- Closes the filler of a drone's 10 L pesticide tank. Opened and shut by hand in wet gloves, many times a day.
- Neck: 110 mm outside, with a right-handed groove of 6 mm pitch, 1 mm deep and 3.5 mm wide at its floor, in the top 19 mm; below that it is 110.8 mm outside. Datum: its rim. The tank's skin lies at least 28 mm below.
- A sponge ring, 110 x 94 x 5 mm, seals on the rim and should be squeezed to 3.5 mm. It must stay with the cap.
- A push-in breather needs an 8 mm hole in a floor 3 mm thick, and lets air in as the tank empties.
- No pressure inside; sun, chemicals and slosh.
- 3,000 a year.

Polypropylene stands the chemicals and is supple, and that settles how the thread is made. The cap is moulded with a low ridge that goes 0.7 mm into the neck's groove. Stripping it off the core stretches the skirt by at most about 2.2%, so the mould needs no unscrewing gear. The ridge's upper flank, on which it slides off, slopes at 35° from level, and the lower one at 65°. It runs 1.5 turns. Plain polypropylene turns brittle in the sun, so the cap is moulded in a UV-stabilised grade.

The skirt is 2.2 to 2.6 mm thick and reaches 26.5 mm below the rim, just short of the tank. Thirty-six ribs round it give wet gloves a grip; over them the cap is about 119 mm across. A polypropylene moulding of this size can vary by some 0.4 mm either way, so with a bore only 0.2 mm wider than the neck a cap could bind. The bore is therefore 0.6 mm wider than the neck at the rim, which leaves the tightest cap 0.2 mm of play.

The sponge ring lies under a flat ceiling and is kept in by the ridge. The middle of the floor is dished by 6 mm, which stiffens it and sinks the breather's seat below the top. The floor is 3 mm thick throughout, with the 8 mm hole at its centre.

CAD program (CadQuery, mm):

```python
"""Filler cap, in UV-stabilised polypropylene. Its ceiling is z = 0; when it is shut, the neck's rim lies at z = -3.5."""

import math
import cadquery as cq


def tan(angle):
    return math.tan(math.radians(angle))


DRAFT = 1
SKIM = 0.4
FILLER_D = 110
PITCH, THREAD_DEPTH, THREAD_GROOVE, THREAD_L, THREAD_CUTTER = 6, 1, 3.5, 19, 20  # the groove in the neck, and its cutter
THREAD_START = -19.5
RIDGE_TURNS = 1.5
RIDGE_GRIP = 0.7
RIDGE_FLANK = 35
THREAD_PLAY = 0.25  # all round; the moulded bore varies by 0.4 either way in diameter
FLANK_PLAY = 0.03
CAP_WALL, CAP_SIDE, CAP_SKIRT, CAP_DISH_D, CAP_DISH, CAP_EDGE = 3, 2.4, 30, 82, 6, 3
CAP_RIBS, CAP_RIB = 36, 1
BREATHER_HOLE = 8


def turned(profile):
    """A solid of revolution about z from its (radius, z) corners."""
    return cq.Workplane("XZ").polyline(profile).close().revolve(360, (0, 0, 0), (0, 1, 0))


def helical(section, low, turns):
    """A right-handed thread round z from the height low, in lengths of half a turn. The section's corners are (radius, z)."""
    path = cq.Wire.makeHelix(PITCH, PITCH / 2, section[0][0])
    half = cq.Workplane("XZ").polyline(section).close().sweep(path, isFrenet=True)
    return [half.rotate((0, 0, 0), (0, 0, 1), 90 + 180 * k).translate((0, 0, low + k * PITCH / 2)) for k in range(round(2 * turns))]


def groove_edge(d):
    """Half the width of a neck's groove at its mouth. It widens as a disc cutter leaves it."""
    r, cutter = d / 2, THREAD_CUTTER / 2
    path = r - THREAD_DEPTH + cutter
    return THREAD_GROOVE / 2 + PITCH * math.acos((r * r + path * path - cutter * cutter) / (2 * r * path)) / (2 * math.pi)


def cap_radius(neck):
    return neck / 2 + SKIM + CAP_SIDE


def screw_cap(floor, neck, skirt, ribs, rib):
    """A ribbed skirt round a floor. Its thread is a low ridge, which is stripped off the core. The ceiling is z = 0; floor runs from it inward, and back on top."""
    bore, outer, crest = neck / 2 + THREAD_PLAY, cap_radius(neck), neck / 2 - RIDGE_GRIP
    tip, root = (groove_edge(neck) - FLANK_PLAY + (r - neck / 2) * tan(RIDGE_FLANK) for r in (crest, neck / 2 + 0.8))
    part = turned([*floor, (outer, CAP_WALL), (outer + (CAP_WALL + skirt) * tan(DRAFT), -skirt), (bore + SKIM + skirt * tan(DRAFT), -skirt),
                   (bore + SKIM + THREAD_L * tan(DRAFT), -THREAD_L - 1), (bore + THREAD_L * tan(DRAFT), -THREAD_L), (bore, 0)])
    part = part.edges("%CIRCLE").filter(lambda e: abs(e.radius() - outer) < 0.01).fillet(CAP_EDGE)
    grip = cq.Solid.makeCone(rib + 0.5, rib + 0.5 - (skirt - 1) * tan(DRAFT), skirt - 1, cq.Vector(0, 0, -skirt), cq.Vector(0, 0, 1))
    part = part.union(cq.Workplane("XY").polarArray(outer + 0.2, 0, 360, ribs).eachpoint(lambda loc: grip.moved(loc)))
    for turn in helical([(crest, tip), (crest + 0.1, tip - 0.7), (neck / 2 + 0.8, -root), (neck / 2 + 0.8, root)], THREAD_START, RIDGE_TURNS + 0.5)[1:]:
        part = part.union(turn)
    return part


dish, slope = CAP_DISH_D / 2, CAP_DISH / 2
profile = [(dish + 2, 0), (dish + 2 - slope, -CAP_DISH), (BREATHER_HOLE / 2, -CAP_DISH), (BREATHER_HOLE / 2, CAP_WALL - CAP_DISH),
           (dish - slope, CAP_WALL - CAP_DISH), (dish, CAP_WALL)]

result = screw_cap(profile, FILLER_D, CAP_SKIRT, CAP_RIBS, CAP_RIB)
```
